- Holds a side guide along a small conveyor and lets its distance from the belt be set.
- Datum: the centre of the T-slot (8 mm, M5 nuts) in the beam's side. The beam's top edge is 22.5 mm above it.
- The guide is a 4 mm rod, 30.5 mm above the datum. Nominally it lies from 1 to 5 mm outside the beam's face.
- A 4 mm pin on the guide points straight outwards and ends 15 mm from the beam's face.
- The guide must be adjustable outwards by 1 mm, and locked from above.
- A hand may press the guide outwards with 20 N.
- Nothing may reach inside the guide, where boxes pass.
- 270 a year, for a dry classroom.

At 270 a year a small block milled from 6061 plate is reasonable, and it gives the pin a proper bore, which a sheet bracket would not.

The block is 16 mm wide and 13 mm thick, and one M5 screw holds it to the slot. From 2 mm below the beam's top edge upwards, its inner face steps back by 6 mm. The guide's outer side is at 5 mm, so this leaves exactly the 1 mm of outward adjustment.

The remaining 7 mm carries a 4.2 mm hole in which the pin slides. The pin shows 2 mm outside, so the guide can also move inwards a little with the hole still full. An M3 set screw comes down from the top onto the pin.

The block continues 9 mm below its screw. Pressed with 20 N, it tips about that edge and loads the screw with 20 x 39.5 / 9 = 88 N, far below what an M5 holds.

The part in FreeCAD (millimetres):

```python
"""Guide holder. The origin is the slot's centre, on the beam's face; y is up, and z points into the beam. From 2 below the beam's top edge it steps back behind the guide, whose pin slides in it to set the lane's width."""

import FreeCAD as App
import Part
from FreeCAD import Vector

Y = Vector(0, 1, 0)
Z = Vector(0, 0, 1)
CLEAR = {3: 3.4, 4: 4.5, 5: 5.5, 6: 6.6, 8: 9}
BELT_TOP = 952
BELT_T = 1.5
ROLLER_D = 46
ROLLER_Z = BELT_TOP - BELT_T - ROLLER_D / 2
CONVEYOR = 45
GUIDE_D = 4
GUIDE_Z = 958
HOLDER_W, HOLDER_T, HOLDER_STEP = 16, 13, 6


def block(x0, x1, y0, y1, z0, z1, r=0):
    """A box between these bounds, its edges along z rounded by r."""
    box = Part.makeBox(x1 - x0, y1 - y0, z1 - z0, Vector(x0, y0, z0))
    if r:
        upright = [e for e in box.Edges if e.BoundBox.ZLength > (z1 - z0) / 2]
        box = box.makeFillet(r, upright)
    return box


def sides(half):
    return (-half, half)


GUIDE_UP = GUIDE_Z - ROLLER_Z
HOLDER_TOP = Vector(0, GUIDE_UP + 8, -(HOLDER_T + HOLDER_STEP) / 2)
HOLDER_POCKET = (sides(HOLDER_W / 2 + 5), (CONVEYOR / 2 - 2, HOLDER_TOP.y + 5), -HOLDER_STEP)

across, up, floor = HOLDER_POCKET
holder = block(*sides(HOLDER_W / 2), -9, HOLDER_TOP.y, -HOLDER_T, 0, r=1.5)
holder = holder.cut(block(*across, *up, floor, 0))
holder = holder.cut(Part.makeCylinder(CLEAR[5] / 2, HOLDER_T, Vector(0, 0, 0), -Z))
holder = holder.cut(Part.makeCylinder((GUIDE_D + 0.2) / 2, HOLDER_T - HOLDER_STEP, Vector(0, GUIDE_UP, floor), -Z))
holder = holder.cut(Part.makeCylinder(3 / 2, 8, HOLDER_TOP, -Y))

result = holder.removeSplitter()
Part.show(result)
```
